Two rows of crossed rollers run along the sides of a hardened rail, each row in a plastic cage. The cages creep a little with every stroke, and something at each rail end must stop them running out.
- Rail end: 17.8 mm wide. Each side has a groove, 3 mm high at the surface and 1.5 mm deep, with its middle 3 mm below the rail's top. At the end face a countersink, which leads the rollers in, opens the groove's mouth to 3.8 mm high.
- Each cage reaches 0.7 mm inside the rail's side.
- Two M2 threads in the rail end, 5 mm either side of its middle, level with the grooves.
- Moving guide bars pass 1.2 mm outside the rail's sides.
- Room above and below the groove line: 4 mm.
- Room ahead of the rail: 7 mm, up to the customer's tool. Room behind it: 2.5 mm, up to the head of a mounting screw.
- Load: only the push of a cage that has crept.
- 6,000 a year, greased, indoors.

A flat plate closes both grooves at once. It is as wide as the rail, 17.8 mm, so it covers the full depth of each groove, catches 0.7 mm of each cage and still leaves the passing bars their 1.2 mm.

The height is 5.6 mm. With 1 mm corner radii, 3.6 mm of each side stays straight, more than the 3 mm groove that the cage runs in. The countersunk mouth is 0.2 mm higher than the straight side, but the part of the cage that reaches into the groove is less than 3 mm high, so it still meets the full width of the plate.

Stainless 304 needs no coating, and a plain outline like this is blanked in one stroke. The two holes are then drilled and countersunk for M2 screws, so that no head stands out toward the tool. A thickness of 2 mm leaves 0.85 mm of straight hole under each countersink and clears the mounting screw behind the rail by 0.5 mm.

CAD program (OpenSCAD, mm):

```openscad
// Rail stopper.

$fn = 96;

SIDES = [-1, 1];
CLEAR = 2.2;  // M2
SUNK_HEAD = 4.5;  // ISO 10642 M2
TRACK_X = 9.5;
TRACK_GAP = 1.2;  // between rail and bar
RAIL_W = 2 * TRACK_X - TRACK_GAP;
STOPPER_T = 2;
STOPPER_H = 5.6;
STOPPER_R = 1;
STOPPER_SCREW_X = 5;
eps = 0.01;

module rounded_rectangle(width, height, r) {
    offset(r = r)
        square([width - 2 * r, height - 2 * r], center = true);
}

// Through hole with a 45 degree countersink, down from its mouth at z = 0.
module bore(d, depth, chamfer_to) {
    sink = chamfer_to / 2 - d / 4;

    translate([0, 0, -depth - eps])
        cylinder(h = depth + 2 * eps, d = d);
    translate([0, 0, -sink])
        cylinder(h = sink + eps, r1 = d / 4, r2 = chamfer_to / 2 + eps);
}

difference() {
    linear_extrude(STOPPER_T)
        rounded_rectangle(RAIL_W, STOPPER_H, STOPPER_R);

    for (side = SIDES)
        translate([side * STOPPER_SCREW_X, 0, STOPPER_T])
            bore(CLEAR, STOPPER_T, SUNK_HEAD);
}
```
